At the rear of a spindle, springs push on the outer rings of a bearing pair to keep it preloaded. A part is needed between springs and bearing.

- Everything sits in a bore of 28.006 mm. From the bore's shoulder to the bearing's face is 4.5 mm.
- Against the shoulder lie two nested wave springs, 27.5 mm outside and 22 mm inside, with three waves. Together they are 3.85 mm high when free and give 100 N at 3.0 mm, which is the preload wanted.
- The bearing's outer ring has a face from 22.7 to 28 mm across. Its inner ring, 17.3 mm across, turns with the shaft at up to 24,000 rpm and must not be touched.
- As the shaft warms, the outer rings move by about 0.08 mm, and the part must follow freely.
- Yearly need: 3,000, one in each spindle. The space is dry and closed.

The springs touch only at the crests of their waves, about 33 N on each of three. A flat ring between takes those crests and passes the force to the bearing's outer ring.

Its height sets the preload. Of the 4.5 mm available the springs need 3.0, which leaves 1.5 mm. The springs change by 100 / 0.85 = 118 N per millimetre, so a washer 0.1 mm too thick would add 12 N. For that reason it is turned and parted off from C45, and its faces are then ground to height.

The outside is 27.9 mm. That leaves about 0.1 mm of play in the bore, so the washer follows the rings as the shaft grows, yet stays centred. The bore is 22 mm, the same as the springs', so nearly their full width is backed, and the spinning inner ring is 2.3 mm away. All edges have 0.3 mm chamfers.

The model, in FreeCAD:

```python
"""Thrust washer."""

import FreeCAD as App
import Part
from FreeCAD import Vector

EDGE = 0.3
RING_PLAY = 0.1
REAR_D = 28
SPRING_BORE = 22
WASHER_H = 1.5


def barrel(d, start, end):
    return Part.makeCylinder(d / 2, end - start, Vector(0, 0, start))


d = REAR_D - RING_PLAY
hole = SPRING_BORE
height = WASHER_H

piece = barrel(d, 0, height).cut(barrel(hole, 0, height))
rims = [e for e in piece.Edges if isinstance(e.Curve, Part.Circle)]
piece = piece.makeChamfer(EDGE, rims)

result = piece
Part.show(result)
```
